This part fixes a stabilizer joint to a bow's riser. Datum: the joint's axis, and the face on this part where the joint's ring bears.

- Ring: 18 mm bore, 26 mm outside, 19.5 mm long. It turns on this part and locks by squeezing it. Its scale needs an index, facing along the riser bolt.
- Cap: 26 mm across, with a 3/8-24 UNF stud 12.5 mm long. It must stop against this part 20.1 mm from the datum face.
- Riser: its side is square to the joint's axis, at most 8 mm behind the datum face. A 5/16-24 bolt crosses the axis at right angles and enters the riser's front or back, 10 to 18 mm in from that side. The bolt is 22.2 mm long, with a 16 × 1.6 mm washer, and needs 11 to 14 mm in the riser.

Loads are 6.9 N·m about the joint's axis and 4.5 N·m about the bolt. It is used outdoors, must be light, and is black. 1,500 a year.

The ring needs a round spigot and the riser a flat tab, so I turn one piece of 6061-T6 bar from both ends and mill two flats on it. Aluminium keeps it light, and black anodising suits the weather.

The spigot is 17.92 mm, which leaves 0.08 mm of play before coating, and 20.1 mm long, so the cap stops on its end. It is tapped 17 mm deep for the 12.5 mm stud. A 23 mm shoulder takes the ring's end and holds the flange's rim 0.6 mm clear of it.

The flats leave a tab 8.5 mm thick, so 12.1 mm of bolt enters the riser. They also leave a shelf on each side, 6.3 mm behind the datum face, which bears on the riser's side and stops the tab turning about the bolt. The 8.5 × 23 mm slot lets the bolt sit 8 to 21 mm from the shelf. The pointer is engraved after anodising, so it shows bright.

The model, in OpenSCAD:

```openscad
// Riser bracket. Origin on the axis, at the shoulder that the ring bears on.

$fn = 96;
eps = 0.01;

STUD_D = 9.525;
EDGE = 0.3;
DRUM_D = 26;  // the ring
DRUM_W = 19.5;
SEAM = 0.6;  // each side of the ring: the cap seats on the spigot's end, so the ring can't turn it
SPIGOT_D = 17.92;
FLANGE_W = 6.3;
FLANGE_BEVEL = 0.6;
THRUST_D = 23;  // shoulder that the ring bears on
TAB_W = 20.4;
TAB_T = 8.5;
TAB_L = 31.5;
TAB_ROUND = 6.5;
TAB_BLEND = 2;
SLOT_W = 8.5;  // for the 5/16-24 riser bolt
SLOT_L = 23;
SLOT_START = 2;
TAP_DRILL = 8.5;
TAP_HOLE_L = 23;
TAP_L = 17;
TICK_W = 0.25;
TICK_DEPTH = 0.2;
MARK_W = 1.8;
MARK_L = 1.4;
POINTER_X = 5.6;
DRUM_R = DRUM_D / 2;
SPIGOT_L = DRUM_W + SEAM;
RIM_X = FLANGE_W - FLANGE_BEVEL;
TIP_X = FLANGE_W + TAB_L;
SLOT_X = FLANGE_W + SLOT_START + SLOT_L / 2;
ROOT_X = RIM_X + DRUM_R - TAB_W / 2;

// A V along Z on the +X side of a cylinder.
module groove(radius, start, length, width = TICK_W, depth = TICK_DEPTH) {
    translate([0, 0, start])
        linear_extrude(length)
            polygon([[radius - depth, 0], [radius + depth, -width], [radius + depth, width]]);
}

// Corners of an index triangle that points along X.
function arrow(base, way) =
    [[base, way * MARK_W / 2], [base, -way * MARK_W / 2], [base + way * MARK_L, 0]];

// Points of an arc, both ends included.
function arc(center, radius, from, to, steps) =
    [for (i = [0 : steps])
        let (a = from + (to - from) * i / steps)
        center + radius * [cos(a), sin(a)]];

// Half section: radius, then position along the axis.
module profile() {
    polygon(concat(
        [[0, -SPIGOT_L], [0, TIP_X]],
        arc([TAB_W / 2 - TAB_ROUND, TIP_X - TAB_ROUND], TAB_ROUND, 90, 0, 24),
        // The bevel meets the tab at 45 degrees
        arc([TAB_W / 2 + TAB_BLEND, ROOT_X + TAB_BLEND * tan(22.5)], TAB_BLEND, 180, 225, 12),
        [
            [DRUM_R, RIM_X],
            [DRUM_R, SEAM + EDGE], [DRUM_R - EDGE, SEAM],
            [THRUST_D / 2, SEAM], [THRUST_D / 2, 0],
            [SPIGOT_D / 2, 0],
            [SPIGOT_D / 2, EDGE - SPIGOT_L], [SPIGOT_D / 2 - EDGE, -SPIGOT_L],
        ]
    ));
}

// Slot through the tab, along Z, with both rims chamfered.
module slot() {
    ends = [-1, 1] * (SLOT_L - SLOT_W) / 2;
    hull()
        for (x = ends)
            translate([x, 0, 0])
                cylinder(d = SLOT_W, h = TAB_T + 2 * eps, center = true);
    for (side = [0, 1])
        mirror([0, 0, side])
            hull()
                for (x = ends)
                    translate([x, 0, TAB_T / 2 - EDGE])
                        cylinder(r1 = SLOT_W / 2, r2 = SLOT_W / 2 + EDGE + eps, h = EDGE + eps);
}

module bracket() {
    difference() {
        rotate([0, 90, 0])
            rotate_extrude()
                profile();

        // Two flats leave the tab, and the shelves that bear on the riser's side
        for (side = [1, -1])
            translate([TIP_X, side * (TAB_T + DRUM_D) / 2, 0])
                cube([2 * TAB_L, DRUM_D, DRUM_D], center = true);
        translate([SLOT_X, 0, 0])
            rotate([90, 0, 0])
                slot();

        // Thread for the cap
        translate([-SPIGOT_L, 0, 0])
            rotate([0, 90, 0]) {
                translate([0, 0, -eps])
                    cylinder(d = STUD_D, h = TAP_L + eps);
                translate([0, 0, -eps])
                    cylinder(d = TAP_DRILL, h = TAP_HOLE_L + eps);
            }

        // Pointer
        rotate([-90, 0, -90])
            groove(DRUM_R, 0, POINTER_X - MARK_L / 2);
        translate([0, TICK_DEPTH - DRUM_R, 0])
            rotate([90, 0, 0])
                linear_extrude(1)
                    polygon(arrow(POINTER_X, -1));
    }
}

bracket();
```
